- Lever by which an electric actuator lifts a mower's snow blade; two a machine, 600 a year.
- Datum: axis of the blade's lift tube, 40 mm outside diameter; x rearward, z up.
- Actuator pin: 10 mm, at (-45, 21). The actuator stands almost upright and pulls or pushes with up to 3,600 N.
- The actuator's end is forked: the slot is 7 wide, and its floor lies 16 from the pin.
- The tab turns with the tube, through about 16 degrees over the actuator's stroke, and 23 in all, since the ground can lift a raised blade further: the rod's upper pin has 45 mm of free rise in its slots.
- Snow, salt, stones.

The fork's 7 mm slot sets the thickness: 6 mm plate, with half a millimetre each side. S235 will do. The pin presses with 3,600 / (10 x 6) = 60 N/mm², and beside the 10.3 mm hole 15.7 x 6 mm is left, which gives 38 N/mm².

The eye has a 13 mm radius, so it clears the slot's floor by 3 mm at every angle.

At the tube the tab closes all the way round it, with a 40.4 mm hole. A tab butted on to the outside would hang on one short weld. A ring can be welded round both faces, and it takes the turning moment of 3,600 N x 45 mm = 162 N m as plain shear. A 27 mm radius leaves nearly 7 mm of ring to lay the weld on. Straight flanks join ring and eye, and the whole piece is one laser-cut outline.

The part in FreeCAD (millimetres):

```python
"""Arm tab, drawn flat: the origin is on the tube's axis, x points rearward, y is the brief's z (up), and the thickness runs along z."""

import math

import FreeCAD as App
import Part
from FreeCAD import Vector

BRACKET = 6
ACT_PIN = 10.3
ARM_TUBE = (-545, 95)
ARM_TUBE_D = 40
ARM_TAB_PIN = (-590, 116)


def wraps(wheels):
    """A band that runs anticlockwise round wheels (x, y, r): the angles at which it meets and leaves each."""
    leaves = [math.atan2(b[1] - a[1], b[0] - a[0]) - math.acos((a[2] - b[2]) / math.dist(a[:2], b[:2])) for a, b in zip(wheels, wheels[1:] + wheels[:1])]
    return [(leaves[k - 1], leaves[k - 1] + (leaves[k] - leaves[k - 1]) % math.tau) for k in range(len(wheels))]


def on_wheel(wheel, angle):
    return Vector(wheel[0] + wheel[2] * math.cos(angle), wheel[1] + wheel[2] * math.sin(angle), 0)


def band(wheels):
    """The shape inside that band."""
    angles, edges = wraps(wheels), []
    for k, (wheel, (a, b)) in enumerate(zip(wheels, angles)):
        following = (k + 1) % len(wheels)
        edges.append(Part.Arc(*(on_wheel(wheel, t) for t in (a, (a + b) / 2, b))).toShape())
        edges.append(Part.LineSegment(on_wheel(wheel, b), on_wheel(wheels[following], angles[following][0])).toShape())
    return Part.Face(Part.Wire(edges))


def make_arm_tab():
    pin = (ARM_TAB_PIN[0] - ARM_TUBE[0], ARM_TAB_PIN[1] - ARM_TUBE[1])
    tab = band([(0, 0, 27), (*pin, 13)]).extrude(Vector(0, 0, BRACKET))
    tab = tab.cut(Part.makeCylinder((ARM_TUBE_D + 0.4) / 2, BRACKET))
    return tab.cut(Part.makeCylinder(ACT_PIN / 2, BRACKET, Vector(*pin, 0)))


result = make_arm_tab()
Part.show(result)
```
